The user's thumb rolls this screw to move the jaw of an adjustable wrench, and it then holds the jaw against the fastener. Datum: its thrust end, z=0, on its own axis.

- Sits in a window 20 mm long, between flat end walls that reach 5.4 mm to each side of the axis; rear wall 10.5 mm from the axis. The head's sides are about 8.6 mm from the axis, and the thumb must reach it there.
- Turns on a fixed 5.9 mm pin.
- Drives a rack: tooth tips 6.75 mm and roots 9.25 mm from the axis; pitch 4.734 mm along the axis; gaps 1.3 mm wide at 9 mm from the axis, flanks 20°, sloped for a single right-hand thread.
- A spring round the pin, 8 mm outside and 3.5 mm when solid, pushes it onto the thrust wall; about 5.15 mm fitted length gives the right force.
- Proof thrust 27.8 kN toward z=0. It must not turn under load.
- Oily, gritty use; 100,000 a year.

A round part with a thread and a bore is a lathe job, so I turn it from 42CrMo4 bar, then harden and blacken it.

An outside diameter of 18 mm reaches just past the head's sides, where 70 fine knurl grooves give the thumb a hold. The thread has a 13 mm root and a 1.2 mm crest, which leaves 0.1 mm of backlash in the rack. Its lead angle is 5.5° at the working diameter, under steel's friction angle of about 8.5°, so the jaw cannot wind it back.

The length is 19.85 mm, for 0.15 mm of end play. The ends cone down to 12.8 mm, so the thread runs out blunt and the thrust face stays whole: 27.8 kN on the 92 mm² that meets the wall is about 300 MPa on average.

The 6 mm bore runs freely on the pin. At the end away from the thrust, a pocket 8.5 mm across and 5 mm deep hides the spring and leaves 2.25 mm of wall under the thread.

CAD program (CadQuery, mm):

```python
"""Worm."""

from math import asin, cos, degrees, pi, radians, tan
import cadquery as cq

WINDOW_L = 20
WORM_X, WORM_D, WORM_ROOT_D, FLANK, CREST = 23.5, 18, 13, 20, 1.2
MODULE = 1.5
END_PLAY = 0.15
TIP_GAP = 0.25
WORM_END_D, WORM_CHAMFER = 12.8, 1.5  # coned ends, so that the thread runs out blunt
KNURL_COUNT, KNURL_DEPTH = 70, 0.2
WORM_L = WINDOW_L - END_PLAY
RACK_TIP_X = WORM_X - WORM_ROOT_D / 2 - TIP_GAP
LEAD_ANGLE = degrees(asin(MODULE / (WORM_D / 2 + WORM_X - RACK_TIP_X)))
LEAD = pi * MODULE / cos(radians(LEAD_ANGLE))
PIN_HOLE_D = 6
POCKET_D = 8.5
POCKET_DEPTH = 5
FLANK_SLOPE = tan(radians(FLANK))


def groove_width(d):
    """Width of the worm's groove at that diameter."""
    return LEAD - CREST - (WORM_D - d) * FLANK_SLOPE


root, out = WORM_ROOT_D, WORM_D + 1
helix = cq.Workplane(obj=cq.Wire.makeHelix(LEAD, LEAD, root / 2))
turn = (
    cq.Workplane("XZ")
    .polyline([(root / 2, -groove_width(root) / 2), (out / 2, -groove_width(out) / 2),
               (out / 2, groove_width(out) / 2), (root / 2, groove_width(root) / 2)])
    .close()
    .sweep(helix, isFrenet=True)
)

worm = (
    cq.Workplane("YZ")
    .polyline([(0, 0), (WORM_END_D / 2, 0), (WORM_D / 2, WORM_CHAMFER), (WORM_D / 2, WORM_L - WORM_CHAMFER),
               (WORM_END_D / 2, WORM_L), (0, WORM_L)])
    .close()
    .revolve(360, (0, 0, 0), (0, 1, 0))
    .faces(">Z").workplane()
    .cboreHole(PIN_HOLE_D, POCKET_D, POCKET_DEPTH)  # the spring's pocket
)
for k in range(-1, int(WORM_L / LEAD) + 1):
    worm = worm.cut(turn.translate((0, 0, k * LEAD)))

# Straight knurl on the crest
notch = (
    cq.Workplane("XY")
    .polyline([(-2 * KNURL_DEPTH, 0), (0, -1.8 * KNURL_DEPTH), (0, 1.8 * KNURL_DEPTH)])
    .close()
    .extrude(WORM_L)
    .val()
)
knurl = (
    cq.Workplane("XY")
    .polarArray(WORM_D / 2 + KNURL_DEPTH, 1, 360, KNURL_COUNT)
    .eachpoint(lambda loc: notch.moved(loc))
)
worm = worm.cut(knurl)

result = worm
```
